Deck of a two-wheel classroom robot; drives, castor and boards are fixed to it by M3 screws. 5,000 a year. Datum: deck centre, x towards the tail, in mm.

- Drive brackets: x 52.4 and 67.6 at y ±43 and ±53; later front axle: x -56.9 and -41.7 at y ±39.2 and ±49.4.
- Castor, at nose and tail alike: (±84.5, 0), (±63.1, ±12.3).
- Boards: (-30.2, ±16.5), (25.8, ±16.5), (-35.5, ±24.6), (32.2, -31.7), (53.5, -31.7), (84.5, ±33).
- Spare sensor places, at ±y: (-84.5, 7.5), (-82.5, 27), (-73.3, 18), (-52.7, 41), (-52.9, 48.7), (-44.3, 43.4), (16, 14.2), (44, 40.7), (43, 46.5), (76, 49).
- Servo opening: 13 along x, 23 across, at (-73, 0).
- Motor leads rise at (14, ±45.5).
- Tyres start at y ±66.4; length up to 200.
- A hand presses 20 N at the middle.
- The nose meets walls first.

The hole pattern is the real content of this part, and later kits may change it. That favours a laser program over a mould. I cut it from 3 mm acrylic, which insulates and leaves the laser with a clean edge.

The outline is 180 x 115 mm, 8.9 mm clear of each tyre. The nose is an arc of 140 mm radius with 22 mm corners, so it slides off a wall instead of catching. Each side is cut in by 19 mm to a 77 mm waist, which lets the motor leads pass outside the edge.

Pressed with 20 N between castor and axle, the waist sees 646 N mm over 116 mm³, or 5.6 MPa. That is low for acrylic.

All 52 holes are 3.3 mm, so an M3 screw passes with some error in the cut. Two of the given positions near the front axle leave a web of only 0.8 mm; I accept that, as they serve different builds. A 3 x 26 mm slot lies behind the servo opening.

The part in CadQuery (millimetres):

```python
"""Plate."""

from math import radians, sin
import cadquery as cq

FOOT_PITCH = 15.2
CASTOR_PCD = 28.5
PLATE_L, PLATE_W, PLATE_T, NOSE_R, NOSE_CORNER, TAIL_CORNER = 180, 115, 3, 140, 22, 14
PLATE_HOLE = 3.3
WAIST_L, WAIST_DEPTH, WAIST_END_R = 80, 19, 12
WINDOW_X, WINDOW, SLOT_X, SLOT = -73, (13, 23), -57.3, (3, 26)
END_HOLE_X, AXLE_X, FRONT_AXLE_X = 84.5, 60, -49.3
BRACKET_ROWS, FRONT_BRACKET_ROWS = (43, 53), (39.2, 49.4)
INFRARED_AT, SOUND_AT = (-35.5, 24.6), (END_HOLE_X, 33)  # the holes that these boards are screwed to
SENSOR_HOLES = [(-END_HOLE_X, 7.5), (-82.5, 27), (-73.3, 18), (-52.7, 41), (-52.9, 48.7), (-44.3, 43.4), INFRARED_AT, (16, 14.2), (44, 40.7), (43, 46.5), (76, 49), SOUND_AT]  # each on both sides
CASTOR_PAIR = (END_HOLE_X - 0.75 * CASTOR_PCD, CASTOR_PCD / 2 * sin(radians(60)))  # the tail has the same three holes
DRIVER_HOLES = (33, 56)
DRIVER_X = -2.2
LIGHT_HOLES = [(-12, -17.2), (9.3, -17.2)]
LIGHT_AT = (44.2, -14.5)


def pair(x, pitch):
    return (x, pitch / 2), (x, -pitch / 2)


# the driver board lies crosswise
DRIVER_SCREWS = [(DRIVER_X + sx * DRIVER_HOLES[1] / 2, sy * DRIVER_HOLES[0] / 2) for sx in (-1, 1) for sy in (-1, 1)]
LIGHT_SCREWS = [(LIGHT_AT[0] + x, LIGHT_AT[1] + y) for x, y in LIGHT_HOLES]
CASTOR_SCREWS = [(-END_HOLE_X, 0), *pair(-CASTOR_PAIR[0], 2 * CASTOR_PAIR[1])]
BRACKET_HOLES = [(x + end * FOOT_PITCH / 2, y) for x, rows in ((AXLE_X, BRACKET_ROWS), (FRONT_AXLE_X, FRONT_BRACKET_ROWS)) for y in rows for end in (-1, 1)]
PLATE_HOLES = [*DRIVER_SCREWS, *LIGHT_SCREWS, *CASTOR_SCREWS, *[(-x, y) for x, y in CASTOR_SCREWS], *[(x, side * y) for x, y in BRACKET_HOLES + SENSOR_HOLES for side in (-1, 1)]]

half, straight = PLATE_W / 2, WAIST_L / 2 - WAIST_END_R
nose_x = NOSE_R - PLATE_L / 2 - (NOSE_R ** 2 - half ** 2) ** 0.5

# the waist: three tangent arcs, drawn as one arc grown by the end radius
waist = (
    cq.Workplane("XY")
    .moveTo(-straight, half)
    .threePointArc((0, half - WAIST_DEPTH + WAIST_END_R), (straight, half))
    .close()
    .offset2D(WAIST_END_R)
    .extrude(PLATE_T)
)

plate = (
    cq.Workplane("XY")
    .moveTo(nose_x, -half)
    .lineTo(PLATE_L / 2, -half)
    .lineTo(PLATE_L / 2, half)
    .lineTo(nose_x, half)
    .threePointArc((-PLATE_L / 2, 0), (nose_x, -half))
    .close()
    .extrude(PLATE_T)
)
plate = plate.edges("|Z").edges("<X").fillet(NOSE_CORNER)
plate = plate.edges("|Z").edges(">X").fillet(TAIL_CORNER)
plate = plate.cut(waist).cut(waist.mirror("XZ"))

for x, size in ((WINDOW_X, WINDOW), (SLOT_X, SLOT)):
    plate = plate.cut(cq.Workplane("XY").center(x, 0).rect(*size).extrude(PLATE_T))

holes = cq.Workplane("XY").pushPoints(PLATE_HOLES).circle(PLATE_HOLE / 2).extrude(PLATE_T)
result = plate.cut(holes)
```
